In a palletizing robot this link keeps the wrist parallel to a plate at the elbow. It connects two rod eyes whose bearing centres must stand 1,275 mm apart. Each eye has a shank threaded from 72 to 128 mm from its centre, M24×2 at the elbow and M24×1.5 at the wrist, both right-handed, and a 12 mm lock nut that sits between 80 and 92 mm from the centre. The force reaches 7 kN, in pull or push. A fitter must be able to trim the length finely with the eyes in place. Indoors, with dust and splashes; 120 a year.

Push decides the section, since a long rod buckles before it crushes. A steel tube of 40 mm outside and 20 mm inside buckles at about 150 kN over 1,275 mm, far above 7 kN. At the threaded ends the wall still has about 800 mm², so the stress is near 9 MPa. Plain S235 is enough.

The tube is sawn to 1,091 mm, which puts each end against its lock nut. Both ends are tapped 46 mm deep. The shanks engage 36 mm, one and a half diameters. The holes leave them 10 mm more, but each lock nut has only 8 mm of thread behind it, so an eye can move in by 8 mm.

The two pitches do the fine trimming. When the tube turns, one eye moves in by 2 mm while the other moves out by 1.5 mm, so a full turn changes the length by 0.5 mm. Zinc plating keeps off rust.

A tube that is round all along gives a spanner no hold, and a pipe wrench would bite through the zinc. So this one has two flats, 36 mm across and 20 mm long, starting 60 mm from the elbow end, to turn it by and to hold it while the nuts are tightened. They clear the tapped hole and leave 8 mm of wall. The section there is about 900 mm², still more than at the threaded ends.

The part in OpenSCAD (millimetres):

```openscad
// Upper rod.

$fn = 96;

eps = 0.01;

FOREARM = 1275;
EYE_THREAD = 24;
EYE_DEPTH = 46;
EYE_PITCHES = [2, 1.5];
ROD_D = 40;
ROD_WALL = 10;
ROD_FROM = 92;
FLATS = [36, 20, 60];  // for a spanner: across, long, distance from the elbow end

centres = FOREARM;
rod_length = centres - 2 * ROD_FROM;

// A hole up from z = 0, tapped to its depth; the core is drilled three pitches deeper.
module tapped(d, depth, pitch) {
    translate([0, 0, -eps]) {
        cylinder(d = d, h = depth + eps);
        cylinder(d = d - pitch, h = depth + 3 * pitch + eps);
    }
}

module tube(outside, inside, length) {
    difference() {
        cylinder(d = outside, h = length);
        translate([0, 0, -eps])
            cylinder(d = inside, h = length + 2 * eps);
    }
}

module rod_holes() {
    tapped(EYE_THREAD, EYE_DEPTH, EYE_PITCHES[0]);
    translate([0, 0, rod_length])
        mirror([0, 0, 1])
            tapped(EYE_THREAD, EYE_DEPTH, EYE_PITCHES[1]);
}

module flats() {
    across = FLATS[0];
    long = FLATS[1];
    start = FLATS[2];
    for (way = [1, -1])
        translate([ROD_FROM + start + long / 2, 0, way * ROD_D / 2])
            cube([long, ROD_D, ROD_D - across], center = true);
}

difference() {
    translate([ROD_FROM, 0, 0])
        rotate([0, 90, 0])
            difference() {
                tube(ROD_D, ROD_D - 2 * ROD_WALL, rod_length);
                rod_holes();
            }
    flats();
}
```
